A centrifuge lid hangs on two hinges at the back of a thin sheet shell that can't carry them. Please design the piece that ties each hinge to the steel guard ring inside. One shape should serve left and right, so 6,000 a year.

Coordinates for the left one, from the spin axis (x to the user's left, y to the front) and from the bench (z): the ring's outside has radius 163 and is solid here from z 100 to 253. The hinge leaf's back is at y −175.5. Two M5 screws come through it at x 111.25 and 129.75, z 234.5. Shims of 0.5 to 2.5 mm in all, normally 1.5, go between leaf and your part. The right hinge is the mirror image in x.

When someone pushes the open lid back, about 900 N acts on the left hinge pin (x 120.5, y −181), mostly downward. Keep x below 145, and z between 120 and 255.

Nine hundred newtons must cross from the hinge to a round ring. A strip of 5 mm mild steel, standing on edge and 60 mm high, does it with one bend. Its rear leaf lies flat in front of the hinge with its face at y −174, which leaves room for the normal 1.5 mm of shims. At x 97 it turns and runs straight toward the spin axis, so it meets the ring squarely and can be welded on both sides.

At the weld the load has a lever of 54 mm: 900 × 54 / (5 × 60² / 6) = 16 MPa in bending. It also twists the web with an arm of 16 mm: 900 × 16 / (60 × 5² / 3) = 29 MPa. Both are far below the steel's 235 MPa.

Four M5 holes stand 20.5 mm above and below the middle. Only two are used, but turned upside down the same piece fits the other side. They are drilled and tapped.

CAD program (CadQuery, mm):

```python
"""Hinge stay. It leads the forces of strut and hand from a hinge into the guard ring.

x and y run from the spin axis; z = 0 is the stay's middle, 214 mm above the bench.
"""

import cadquery as cq

SIDES = (-1, 1)
SHEET = 1.5
REAR = -180
HINGE_X = 120.5
LEAF_PITCH = 18.5
LEAF_SCREW_Z = 234.5
FRAME_LEAF_T = 3
STAY_T, STAY_H, STAY_Z, STAY_KNEE_X = 5, 60, 214, 97
SHIM_T = 0.5
SHIMS = 3
RING_R = 159
RING_T = 4

LEAF_SCREW_XS = [s * HINGE_X + k * LEAF_PITCH / 2 for s in SIDES for k in SIDES]
LEAF_BACK = REAR + SHEET + FRAME_LEAF_T
STAY_FACE = LEAF_BACK + SHIMS * SHIM_T
STAY_HOLES = [(x, s * (LEAF_SCREW_Z - STAY_Z)) for x in LEAF_SCREW_XS[2:] for s in SIDES]  # it serves either side, upside down

knee = cq.Vector(STAY_KNEE_X, STAY_FACE + STAY_T / 2, 0)
radial = knee.normalized()
root = radial * (RING_R + RING_T)
end_x = LEAF_SCREW_XS[-1] + 6.5

# half the sheet's thickness, across the leg and along the mitre of the knee
across = cq.Vector(-radial.y, radial.x, 0)
half = across * (STAY_T / 2)
mitre = (across + cq.Vector(0, 1, 0)) * (STAY_T / 2 / (1 + across.y))
inner, outer = knee + mitre, knee - mitre

section = [
    (end_x, STAY_FACE),
    (end_x, STAY_FACE + STAY_T),
    (inner.x, inner.y),
    ((root + half).x, (root + half).y),
    ((root - half).x, (root - half).y),
    (outer.x, outer.y),
]

result = (
    cq.Workplane("XY", origin=(0, 0, -STAY_H / 2))
    .polyline(section)
    .close()
    .extrude(STAY_H)
    .edges("|Z")
    .edges(cq.selectors.NearestToPointSelector(inner.toTuple()))
    .fillet(STAY_T)
    .edges("|Z")
    .edges(cq.selectors.NearestToPointSelector(outer.toTuple()))
    .fillet(2 * STAY_T)
    .copyWorkplane(cq.Workplane("XZ", origin=(0, STAY_FACE, 0)))
    .pushPoints(STAY_HOLES)
    .hole(5, STAY_T)
)
```
